- Job: holds a gear pinion on a motor shaft, under the head of one M6 cap screw.
- Datum: the pinion's end face.
- The pinion has a 19 mm bore with a 0.5 chamfer and a keyway 6 wide that reaches 12.3 from the axis. Its face is solid out to a radius of 19.
- The shaft ends 4 inside the bore, so the washer has to bridge it.
- Screw head: 10 across, 6 high. Clamping force 5 kN; a key carries the torque, and the straight teeth give no thrust.
- Room beyond the face for washer and head: 34 across, 14 deep.
- It runs in gear grease at up to 4700 rpm.
- 600 are needed a year.

A standard M6 washer, 12 across, would fall into the 19 mm bore, so this one is turned from bar. It is 26 across, which covers the bore and the keyway's end at 12.3 and still leaves the tooth roots free.

The screw pushes near the middle and the pinion holds the rim, so the washer bends like a small plate. With 5 kN acting over an arm of about 7 mm, the moment across the middle is 5000 x 7 / π = 11 100 N·mm. At 4 mm thick that makes about 215 MPa, which C45 bears. At 3 mm it would be about 380, around the steel's yield.

The hole is 6.6, a normal clearance for M6. Both rims have a 0.5 chamfer, so the washer has no wrong side. Washer and head together stand 10 mm high in the 14 available. Blackening is enough in grease.

CAD program (build123d, mm):

```python
"""Pinion washer."""

import math
from build123d import *

CLEAR = {3: 3.4, 4: 4.5, 5: 5.5, 6: 6.6, 8: 9, 10: 11, 12: 13.5, 16: 18}


def outline(*corners):
    """A polygon; a third number rounds that corner."""
    with BuildSketch() as sketch:
        with BuildLine():
            Polyline([c[:2] for c in corners], close=True)
        make_face()
        for corner in corners:
            if len(corner) > 2 and corner[2]:
                fillet(sketch.vertices().sort_by_distance((*corner[:2], 0))[0], corner[2])
    face = sketch.face()
    return face if face.normal_at().Z > 0 else -face


def spun(profile, on=Plane.XY):
    """A solid of revolution about a plane's normal, from corners (radius, height)."""
    with BuildPart() as part:
        revolve(Plane.XZ * outline(*profile), Axis.Z)
    return part.solid().transform_shape(on.reverse_transform)


def eased(*profile):
    """A turned profile; a third number chamfers that corner."""
    out = []
    for k, (r, z, *size) in enumerate(profile):
        for other in (profile[k - 1], profile[(k + 1) % len(profile)]) if size else ():
            share = size[0] / math.dist(other[:2], (r, z))
            out.append((r + (other[0] - r) * share, z + (other[1] - z) * share))
        out += [] if size else [(r, z)]
    return out


WASHER_PROFILE = eased((CLEAR[6] / 2, 0), (13, 0, 0.5), (13, 4, 0.5), (CLEAR[6] / 2, 4))

with BuildPart() as part:
    add(spun(WASHER_PROFILE))

result = part.part
```
